This part holds the blade motor of a robotic mower and carries it up and down by 40 mm. The datum is the blades' plane on the disc's axis; y points to the rear.

- Motor: 42 mm across, 58 mm long, lower face at 35 mm, pilot 20 mm, six M4 threads on a 15.5 mm radius. Water must not pass its face.
- A rubber collar grips the outside at 32 to 36 mm: 49 mm across.
- The cup passes a ring of 66 mm bore. The ring's top, 83 mm wide, comes up to 104 mm.
- Two 8 mm guide rods at x ±42, y 39. Their pitch may be wrong by 0.7 mm. Fixed stops leave 88 to 119 mm free along them.
- A lifting screw M6 × 1 at x 0, y 54.
- Load: 90 N along the screw; wet grass below.
- Yearly number: 30,000.

Motor, rods and screw must stay in line under load, so I mould one piece in glass-filled nylon. It is a cup with an arm at its top, above the ring.

The cup is 49 mm outside and 44 mm inside, which leaves the motor 1 mm of air all round. An O-ring groove in its 3 mm floor seals the motor's face.

Only the left rod guides. Its sleeve uses nearly all the free height, 30 mm over the flanges of the bushes in its ends; the bore is reamed, since both bushes must line up. The right rod runs in a slot 10 × 8.2 mm. That gives 1 mm each way for the pitch error but still stops the cup turning. Two round bores would jam.

A brass M6 insert, 12.7 mm long, is melted in from above. Lifting pulls it upward, with 90 / (π × 8 × 12.7) = 0.3 MPa at its knurl. Ribs standing 6 mm above the arm tie both sleeves to the cup.

The model, in FreeCAD:

```python
"""Motor cup."""

import math

import FreeCAD as App
import Part
from FreeCAD import Vector


def polar(radius, degrees, centre=(0, 0)):
    return centre[0] + radius * math.cos(math.radians(degrees)), centre[1] + radius * math.sin(math.radians(degrees))


def circle_of(radius, count, start=0, centre=(0, 0)):
    return [polar(radius, start + 360 * k / count, centre) for k in range(count)]


LEAD_IN = 0.5  # the chamfer at the mouth of a seat and on what enters it
CLEAR = {3: 3.4, 3.5: 4, 4: 4.6, 4.2: 4.8}  # screw size: the hole that it passes
WALL = 3
O_CORD, O_GROOVE = 1.5, (2.2, 1.15)  # all O-rings; groove: width, depth
MOTOR_RING = 38
BUSH_D = 10
BUSH_FLANGE = (15, 1)
DISC_Y = -170
LEAD_NUT = (8, 12.7)
CUP_Z, CUP_BORE, CUP_TOP = 32, 44, 109
BLADE_MOTOR_PILOT = 20
MOTOR_SCREWS = circle_of(15.5, 6)
CUP_R = CUP_BORE / 2 + 2.5
GUIDES = [(42, -131)]
GUIDE_D = 8
SLEEVE_Z = (88.5, 118.5)
GUIDE_BUSH_Z = (SLEEVE_Z[0] + BUSH_FLANGE[1], SLEEVE_Z[1] - BUSH_FLANGE[1])  # the left sleeve guides, on a bush at each end
GUIDE_SLOT = (GUIDE_D + 2, GUIDE_D + 0.2, 3)  # the right one only keeps the cup from turning, and takes up the error in the rods' pitch
LEAD_Y = -116
LEAD_D = 6


def tan(degrees):
    return math.tan(math.radians(degrees))


def both(places):
    """Each place, and its twin on the other side."""
    return [(side * p[0], *p[1:]) for p in places for side in ((1, -1) if p[0] else (1,))]


def rounded(corners, z, inset=0):
    """For convex corners (u, v) or (u, v, radius) that run anticlockwise, moved in by inset: where each rounding starts, peaks and ends."""
    points, arcs = [Vector(c[0], c[1], z) for c in corners], []
    for k, corner in enumerate(corners):
        a = (points[k - 1] - points[k]).normalize()
        b = (points[(k + 1) % len(points)] - points[k]).normalize()
        half = math.acos(a.dot(b)) / 2
        middle = (a + b).normalize()
        tip = points[k] + middle * (inset / math.sin(half))
        if corner[2:]:
            radius = corner[2] - inset
            reach = radius / math.tan(half)
            arcs.append([tip + a * reach, tip + middle * (radius / math.sin(half) - radius), tip + b * reach])
        else:
            arcs.append([tip])
    return arcs


def outline(corners, z, inset=0):
    """The closed wire through such corners."""
    arcs, edges = rounded(corners, z, inset), []
    for arc, following in zip(arcs, arcs[1:] + arcs[:1]):
        if arc[1:]:
            edges.append(Part.Arc(*arc).toShape())
        edges.append(Part.LineSegment(arc[-1], following[0]).toShape())
    return Part.Wire(edges)


def whole(half):
    """Corners of the left half, front to rear, completed by those of the right."""
    return [*half, *((-c[0], *c[1:]) for c in half[::-1] if c[0])]


def oblong(width, length, radius=0, at=(0, 0)):
    """Corners of a rectangle."""
    return [(at[0] + i * width / 2, at[1] + j * length / 2, *([radius] if radius else [])) for i, j in ((1, -1), (1, 1), (-1, 1), (-1, -1))]


def drafted(corners, start, end, draft=1, inset=0):
    """The prism on one outline, from start to end along z; it gets smaller by the draft."""
    ends = [outline(corners, z, inset + abs(z - start) * tan(draft)) for z in (start, end)]
    return Part.makeLoft(ends, True, True)


def peg(at, start, end, d, draft=1):
    """A boss, or the pin that cores a hole: d across at start, thinner by the draft toward end."""
    foot, way = Vector(at[0], at[1], start), Vector(0, 0, math.copysign(1, end - start))
    length = abs(end - start)
    if draft:
        return Part.makeCone(d / 2, d / 2 - length * tan(draft), length, foot, way)
    return Part.makeCylinder(d / 2, length, foot, way)


def socket(at, mouth, end, d, draft=0):
    """The pin that cores a seat, with a lead-in at its mouth."""
    return peg(at, mouth, end, d, draft).fuse(peg(at, mouth, mouth + math.copysign(1.2 * LEAD_IN, end - mouth), d + 2 * LEAD_IN, 45))


def rib(a, b, start, end, thick, draft=0.6):
    """A rib from a to b in plan, thick at start and thinner toward end."""
    side = Vector(a[1] - b[1], b[0] - a[0], 0).normalize() * (thick / 2)
    return drafted([(p[0] + way * side.x, p[1] + way * side.y) for p, way in ((a, -1), (b, -1), (b, 1), (a, 1))], start, end, draft)


def o_groove(bore, face, into):
    """The groove for an O-ring of that bore, in the face at z."""
    wide, deep = O_GROOVE
    middle = (bore + O_CORD) / 2
    foot, way = Vector(0, 0, face), Vector(0, 0, into)
    return Part.makeCylinder(middle + wide / 2, deep, foot, way).cut(Part.makeCylinder(middle - wide / 2, deep, foot, way))


def make_motor_cup():
    """Holds the blade motor; its arm slides on two guide rods and carries the lift's nut."""
    guides, lead = [(x, y - DISC_Y) for x, y in both(GUIDES)], (0, LEAD_Y - DISC_Y)
    (low, high), (nut, nut_long) = GUIDE_BUSH_Z, LEAD_NUT
    under, (gx, gy), slot = CUP_TOP - WALL, guides[0], oblong(*GUIDE_SLOT, guides[1])

    cup = peg((0, 0), CUP_Z, CUP_TOP, 2 * CUP_R, -0.6)
    arm = [drafted(whole([(22, -28, 20), (gx + 13, gy - 4, 9), (gx + 7, gy + 11, 9), (10, lead[1] + 10, 9)]), under, CUP_TOP)]
    arm += [peg(guides[0], under, end, BUSH_FLANGE[0] + 0.6) for end in (low, high)]
    arm += [drafted(slot, under, end, 1, -2.8) for end in SLEEVE_Z]
    arm.append(peg(lead, under, CUP_TOP - nut_long - 2, 2 * nut))
    arm += [rib(polar(25, math.degrees(math.atan2(y, x))), (x * 0.91, y * 0.91), under, CUP_TOP + 6, 2.2) for x, y in guides]
    cup = cup.multiFuse(arm).removeSplitter()

    tools = [peg((0, 0), CUP_Z + WALL, high, CUP_BORE, -0.6), socket((0, 0), CUP_Z + WALL, CUP_Z, BLADE_MOTOR_PILOT + 0.2)]
    tools += [peg(at, CUP_Z, CUP_Z + WALL, CLEAR[4]) for at in MOTOR_SCREWS]
    tools.append(o_groove(MOTOR_RING, CUP_Z + WALL, -1))
    tools += [socket(guides[0], low, high, BUSH_D), socket(guides[0], high, low, BUSH_D)]  # reamed H7
    tools += [drafted(slot, under, end, -0.55) for end in SLEEVE_Z]
    tools += [socket(lead, CUP_TOP, CUP_TOP - nut_long, nut), peg(lead, CUP_TOP - nut_long, low, LEAD_D + 0.5, 0)]
    for tool in tools:
        cup = cup.cut(tool)
    return cup.removeSplitter()


result = make_motor_cup()
Part.show(result)
```
